Long loose wires hang down the front of a moving shuttle. A fixed plate must keep them away from the cable chain behind it. Heights count from the machine frame, and x runs forward from the track's middle.

- The plate covers a length of 2,300 mm.
- The slide's top passes at height 250 and reaches x = 60. The tray's level begins at 260. The neck joining them reaches x = 42.
- A cover on the tray hangs down outside the plate to height 247, with its inner face at x = 102.5 and the inner corners of its ends at x = 95.
- Four brackets back the plate and come off with it. Their webs stand 789 and 269 mm to one side of its middle, and 251 and 771 mm to the other.
- The brackets' M5 screws, at height 14 and x = 59, are tightened from the front.
- A hand may push with 150 N at height 235.
- Wires must find no edge or seam on the face.

One sheet without a joint gives the wires nothing to catch on, so the plate is a single 2,300 mm blank of 1.5 mm DC01 with two 45° bends. Laser and press brake make it without a special tool.

The face stands at x = 102, from height 20 to 235. Its lower edge stays above the screw heads, so a key passes underneath. A 20 mm chamfer then leans the top back. A square corner would strike the cover's ends, which come in to x = 95 below the guard's top; with the chamfer, the cover's nearest corner clears by 3.5 mm.

The lip runs back to x = 46, which is 4 mm short of the moving neck. It lies between heights 253.5 and 255, so the slide passes 3.5 mm below and the tray's level 5 mm above. Chamfer and lip also stiffen the long edge between brackets. The plate has no holes, since everything is welded to its inside and powder-coated with it.

CAD program (CadQuery, mm):

```python
"""Guard plate."""

import math

import cadquery as cq

SHEET = 1.5
GUARD_L = 2300
GUARD_FACE, GUARD_LIP, GUARD_FOOT, GUARD_TOP, GUARD_CHAMFER = 102, 46, 20, 255, 20
GUARD_PATH = [(GUARD_FACE, GUARD_FOOT), (GUARD_FACE, GUARD_TOP - GUARD_CHAMFER),
              (GUARD_FACE - GUARD_CHAMFER, GUARD_TOP), (GUARD_LIP, GUARD_TOP)]

# the inner side of the sheet, set back at the two 45 degree bends
SETBACK = SHEET * math.tan(math.radians(22.5))
GUARD_INSIDE = [(GUARD_FACE - SHEET, GUARD_FOOT),
                (GUARD_FACE - SHEET, GUARD_TOP - GUARD_CHAMFER - SETBACK),
                (GUARD_FACE - GUARD_CHAMFER - SETBACK, GUARD_TOP - SHEET),
                (GUARD_LIP, GUARD_TOP - SHEET)]

guard = (
    cq.Workplane("XZ")
    .polyline(GUARD_PATH + GUARD_INSIDE[::-1])
    .close()
    .extrude(GUARD_L / 2, both=True)
)

# bends: inner radius SHEET, outer radius 2 * SHEET
for path, radius in ((GUARD_PATH, 2 * SHEET), (GUARD_INSIDE, SHEET)):
    for x, z in path[1:-1]:
        guard = guard.edges(cq.selectors.NearestToPointSelector((x, 0, z))).fillet(radius)

result = guard
```
